The tank swings through 100° on two of these, one in each upright. It is fixed at one end only, so it bends.

Let z = 0 be the upright's outer face, with minus pointing toward the tank. The upright's 50 mm bore runs from 0 to −38.1. After a 5 mm shim comes a spherical bearing with a 50 mm bore, 35 mm wide, its middle at −60.6; it is greased from inside its bore. A keeper plate, 6.35 mm thick, lies on the outer face with its edge 19 mm from the axis; it must stop the pin from turning and from coming out. Load: 30 kN across the pin. The grease nipple, M8×1, can be reached only from the tank's side. Spray and rain all year; 40 pieces a year, and they must draw out again for service.

Bending at the upright's inner face is 30 kN × 22.5 mm = 675 N·m, which in a 50 mm pin gives 55 MPa. Strength is easily met, so wear and rust choose the material: 42CrMo4, turned, induction hardened, ground and hard-chromed. It is finished 0.1 mm under size before plating, and 0.03 mm of chrome all round brings it to 49.96 mm, within 50 f7. At a full 50 it could bind in the bearing, whose bore may be 0.012 mm under size; so it slides in, and draws out again.

The inner end runs to −86.6, so its chamfer lies clear of the bearing. Outside, 14 mm stand proud. A flat-bottomed slot there, 6.6 mm wide and 6 deep, takes the keeper's edge and locks the pin both ways with one plate. It sits outside the bore, where the pin carries no bending.

Grease enters at the inner end through a 7 mm hole and leaves by a 4 mm one at −60.6, under the middle of the bearing. With the nipple out, its M8 thread takes a puller.

The model, in FreeCAD:

```python
"""Hinge pin. z = 0 is the upright's outer face, which carries the keeper plate. greased: the z of the end with the nipple, and of its outlet into the bearing."""

import math
import FreeCAD as App
import Part
from FreeCAD import Vector

T13 = 12.7
T25 = 25.4
TANK_W = 1200
TANK_X = TANK_W / 2
HINGE_D = 50
BALL_WIDTHS = (28, 35)
HINGE_SHIM = 5
BOSS_FLANGE = (136, 20)
UPRIGHT_X = 626.5
KEEPER_SLOT = 6
GREASE_WAY = 7
GREASE_OUTLET = 4
NIPPLE = 8
NIPPLE_DEPTH = 8


def block(x0, x1, y0, y1, z0, z1):
    return Part.makeBox(x1 - x0, y1 - y0, z1 - z0, Vector(x0, y0, z0))


def turned(*profile):
    """A piece turned about z, from its (radius, z) profile."""
    points = [Vector(x, 0, z) for x, z in profile]
    face = Part.Face(Part.makePolygon(points + points[:1]))
    return face.revolve(Vector(0, 0, 0), Vector(0, 0, 1), 360)


BALL_X = UPRIGHT_X - HINGE_SHIM - BALL_WIDTHS[1] / 2
PIN_STUB, PIN_UNDER, SLOT_W = 14, 0.1, 6.6
HINGE_FACE = UPRIGHT_X + T25 + T13
HINGE_GRIP = HINGE_FACE - TANK_X + BOSS_FLANGE[1] + 2
HINGE_GREASE = [(-HINGE_GRIP, BALL_X - HINGE_FACE)]
d = HINGE_D
grip = HINGE_GRIP
greased = HINGE_GREASE

r = (d - PIN_UNDER) / 2
pin = turned((0, -grip), (r - 1, -grip), (r, 2 - grip), (r, PIN_STUB - 1), (r - 1, PIN_STUB), (0, PIN_STUB))
pin = pin.cut(block(-r - 1, r + 1, -r - 1, KEEPER_SLOT - d / 2 + 0.1, -0.1, SLOT_W - 0.1))
for end, outlet in greased:
    start = Vector(0, 0, end)
    way = Vector(0, 0, math.copysign(1, outlet - end))
    pin = pin.cut(Part.makeCylinder(NIPPLE / 2, NIPPLE_DEPTH, start, way))
    pin = pin.cut(Part.makeCylinder(GREASE_WAY / 2, abs(outlet - end) + GREASE_OUTLET, start, way))
    pin = pin.cut(Part.makeCylinder(GREASE_OUTLET / 2, r + 1, Vector(0, 0, outlet), Vector(1, 0, 0)))

result = pin.removeSplitter()
Part.show(result)
```
